Design the floor of a drone's battery bay. It hangs under the body, carries a 6 kg pack and a 10 kg payload at 2 g, and ties the landing legs together. Datum: centre, y fore and aft.

- Six posts above: M3 at x ±80.65, y ±49.5 and ±56.5; and x ±31, y -113.5.
- Tray guides on top: M2.5 at x ±74.9, y ±40 and ±92.
- Payload hangers below: M2.5 at x ±75 and ±89, y ±103.
- Leg clamps below: M3 at x ±131, y ±58, each pulling outwards with 268 N in a 2 g landing.
- Two 4 mm locking pins drop from the tray at x ±80, y 114.5. The tray moves along y and may lie slightly to one side.

The 20 mm legs pass at y ±58, with their inner faces at x ±144. Make 200 a year, cheaply, for ground use first; flying frames will share the drawing.

All the neighbours screw to a flat face, so a single 2 mm sheet does the work. It is milled from phenolic laminate for the low-cost ground build; flying frames take carbon sheet.

The main panel is 186 x 242. Four wings, 25 wide, reach out to x 141 for the leg clamps and stop 3 mm short of the legs. Opposite wings pull against each other. At the screw hole each carries 268 / (21.8 x 2) = 6 MPa. Large radii at the wing roots spread that pull into the panel.

The locking pins drop into slots of 7 x 4.8 that lie across the tray's way. They allow 3 mm sideways but only 0.8 fore and aft, so the pins find them while the tray stays located.

Two slots of 76 x 22 take out mass along the middle, away from every screw. Holes are 3.2 for M3 and 2.7 for M2.5.

The part in CadQuery (millimetres):

```python
"""Carrier."""

import cadquery as cq

M3_CLEAR = 3.2
M25_CLEAR = 2.7
LEG_Y = 58
BRACE_SCREW_X = 131
PLATE_T = 2
TRAY_SIDE_PLAY = 0.15
TRAY_W = 152
TRAY_FRONT = -109
CARRIER, CARRIER_WAIST, CARRIER_R = (186, 242), 174, 8
WING_X, WING_W, WING_TIP_R, WING_ROOT_R = 141, 25, 12, (12, 20)
CARRIER_SLOT, CARRIER_SLOT_PITCH = (76, 22), 100  # under the plain middle of the tray
BAR_T = 6
BAR_FOOT_T = 11
BAR_GROOVE = 3.5
GUIDE_W = 5.5
GUIDE_GROOVE = 4
GUIDE_SCREWS_Y = (-92, -40, 40, 92)
SIDE_POST_Y = 53
SIDE_SCREW_PITCH = 7
STOP_POST_X = 31
PLUNGER_X = 80
PLUNGER_Y = 114.5
PLUNGER_SLOT = (7, 4.8)  # across the tray's way, so that the pins drop in however it lies
RAIL_X = 82
HANGER_Y = 103
HANGER_SCREW_PITCH = 14
BAR_OUT = BAR_FOOT_T - BAR_GROOVE - BAR_T / 2  # from a groove's floor to its post's screws
GUIDE_X = TRAY_W / 2 + TRAY_SIDE_PLAY - GUIDE_GROOVE + GUIDE_W / 2
SIDE_POST_X = GUIDE_X + (GUIDE_W + BAR_T) / 2
STOP_POST_Y = TRAY_FRONT - BAR_OUT
SIDES = (1, -1)
CORNERS = [(sx, sy) for sx in SIDES for sy in SIDES]
BAR_SPOTS = [(sx * SIDE_POST_X, sy * SIDE_POST_Y + s * SIDE_SCREW_PITCH / 2) for sx, sy in CORNERS for s in SIDES]
BAR_SPOTS += [(s * STOP_POST_X, STOP_POST_Y) for s in SIDES]
GUIDE_SPOTS = [(s * GUIDE_X, y) for s in SIDES for y in GUIDE_SCREWS_Y]
BRACE_SPOTS = [(sx * BRACE_SCREW_X, sy * LEG_Y) for sx, sy in CORNERS]
HANGER_SPOTS = [(sx * RAIL_X + s * HANGER_SCREW_PITCH / 2, sy * HANGER_Y) for sx, sy in CORNERS for s in SIDES]
PLUNGER_SPOTS = [(s * PLUNGER_X, PLUNGER_Y) for s in SIDES]


def rounded(corners, thickness):
    """A plate with an outline through (x, y, radius) corners."""
    plate = cq.Workplane("XY").polyline([c[:2] for c in corners]).close().extrude(thickness)
    for radius in sorted({c[2] for c in corners} - {0}):
        spots = [cq.Vector(x, y, thickness / 2) for x, y, r in corners if r == radius]
        plate = (
            plate.edges("|Z")
            .filter(lambda e: any((e.Center() - s).Length < 1e-4 for s in spots))
            .fillet(radius)
        )
    return plate


def mirrored(half):
    """The corners of an outline that is symmetric about the y axis, from those of its right half."""
    return half + [(-x, y, r) for x, y, r in reversed(half)]


inner, outer = LEG_Y - WING_W / 2, LEG_Y + WING_W / 2
quarter = [(CARRIER_WAIST / 2, inner, WING_ROOT_R[0]), (WING_X, inner, WING_TIP_R), (WING_X, outer, WING_TIP_R),
           (CARRIER[0] / 2, outer, WING_ROOT_R[1]), (CARRIER[0] / 2, CARRIER[1] / 2, CARRIER_R)]
carrier = (
    rounded(mirrored([(x, -y, r) for x, y, r in reversed(quarter)] + quarter), PLATE_T)
    .faces(">Z").workplane(origin=(0, 0, 0))
    .pushPoints([(0, s * CARRIER_SLOT_PITCH / 2) for s in SIDES])
    .slot2D(*CARRIER_SLOT, 90)
    .cutThruAll()
    .pushPoints(PLUNGER_SPOTS)
    .slot2D(*PLUNGER_SLOT)
    .cutThruAll()
    .pushPoints(BAR_SPOTS + BRACE_SPOTS)
    .hole(M3_CLEAR)
    .pushPoints(HANGER_SPOTS + GUIDE_SPOTS)
    .hole(M25_CLEAR)
)

result = carrier
```
